This piston runs in a 20 mm bore at up to 0.7 MPa, pushing both ways, 180 cycles a minute. It carries, in order from its pressure face upward:
- a bought double-acting seal, 14 mm inside, 2.2 mm wide
- a rubber washer, 1 mm free and 0.75 mm squeezed
- a ring magnet, 16 x 11 x 3 mm
- a clamp plate, 2 mm thick with an 8.3 mm bore
- the rod, with a seat 8 mm in diameter and 3.2 mm deep

One M5 cap screw from the pressure side, head 8.5 mm, pulls the stack together at 2.5 N m. The plate must seat on the piston, never on the magnet. No air may pass along the screw. Dry filtered air; 50,000 a year.

A stack on one axis calls for a turned part: 6061-T6, anodised, light enough for quick reversals.

The head is 19.8 mm across and 5.2 mm high, with a 2.6 mm groove so the 2.2 mm seal can float. A hub of 10.7 mm centres the magnet. It rises 3.75 mm, exactly magnet plus squeezed washer, so the plate lands on metal.

That land is small: between the hub's chamfer at 10.1 mm and the plate's 8.3 mm bore there are 26 mm². At 2.5 N m the screw pulls about 2,500 N, which makes 96 MPa. Four times the torque would make 385 MPa, past the alloy's yield.

The spigot, 7.9 mm across, centres plate and rod. It is 5 mm long where plate and seat offer 5.2, so it never bottoms. A groove near its end holds a 6.5 x 1 O-ring, which closes the path along the screw. An 11 mm counterbore, 2.8 mm deep, takes part of the screw head.

The part in OpenSCAD (millimetres):

```openscad
// Piston.

$fn = 96;

eps = 0.01;

LEAD_IN = 0.3;
PISTON_D = 19.8;
PISTON_H = 5.2;
PISTON_HOLE_D = 5.2;
HEAD_ROOM_D = 11;
HEAD_ROOM_DEEP = 2.8;
SEAL_ROOT_D = 14;
SEAL_GROOVE_W = 2.6;
MAGNET_BORE = 11;
MAGNET_T = 3;
MAGNET_PLAY = 0.3;
WASHER_T = 1;
WASHER_SQUEEZE = 0.25;
SPIGOT_D = 8;
SPIGOT_L = 5;
SPIGOT_PLAY = 0.1;
INNER_RING_D = 6.5;
INNER_CORD = 1;
INNER_GROOVE_W = 1.4;
INNER_LAND = 0.8;
PISTON_HUB_TOP = PISTON_H + WASHER_T - WASHER_SQUEEZE + MAGNET_T;
PISTON_L = PISTON_HUB_TOP + SPIGOT_L;
INNER_GROOVE_Z = PISTON_L - INNER_LAND - INNER_GROOVE_W;

PISTON_HUB_D = MAGNET_BORE - MAGNET_PLAY;
PISTON_NOSE_D = SPIGOT_D - SPIGOT_PLAY;
PISTON_OUTLINE = [
    [PISTON_D - 2 * LEAD_IN, 0],
    [PISTON_D, LEAD_IN],
    [PISTON_D, PISTON_H - LEAD_IN],
    [PISTON_D - 2 * LEAD_IN, PISTON_H],
    [PISTON_HUB_D, PISTON_H],
    [PISTON_HUB_D, PISTON_HUB_TOP - LEAD_IN],
    [PISTON_HUB_D - 2 * LEAD_IN, PISTON_HUB_TOP],
    [PISTON_NOSE_D, PISTON_HUB_TOP],
    [PISTON_NOSE_D, PISTON_L - LEAD_IN],
    [PISTON_NOSE_D - 2 * LEAD_IN, PISTON_L]
];

// Half section from (diameter, z) corners.
module half_section(outline) {
    polygon([for (p = outline) [p[0] / 2, p[1]]]);
}

module blank() {
    rotate_extrude()
        difference() {
            half_section(concat([[0, 0]], PISTON_OUTLINE, [[0, PISTON_L]]));

            // seal groove
            translate([SEAL_ROOT_D / 2, (PISTON_H - SEAL_GROOVE_W) / 2])
                square([PISTON_D / 2, SEAL_GROOVE_W]);

            // inner ring groove
            translate([INNER_RING_D / 2, INNER_GROOVE_Z])
                square([INNER_CORD, INNER_GROOVE_W]);
        }
}

module piston() {
    difference() {
        blank();

        // screw hole
        translate([0, 0, -eps])
            cylinder(d = PISTON_HOLE_D, h = PISTON_L + 2 * eps);

        // head room, with a lead-in at its mouth
        translate([0, 0, -eps])
            cylinder(d = HEAD_ROOM_D, h = HEAD_ROOM_DEEP + eps);
        translate([0, 0, -eps])
            cylinder(r1 = HEAD_ROOM_D / 2 + LEAD_IN + eps, r2 = HEAD_ROOM_D / 2, h = LEAD_IN + eps);
    }
}

piston();
```
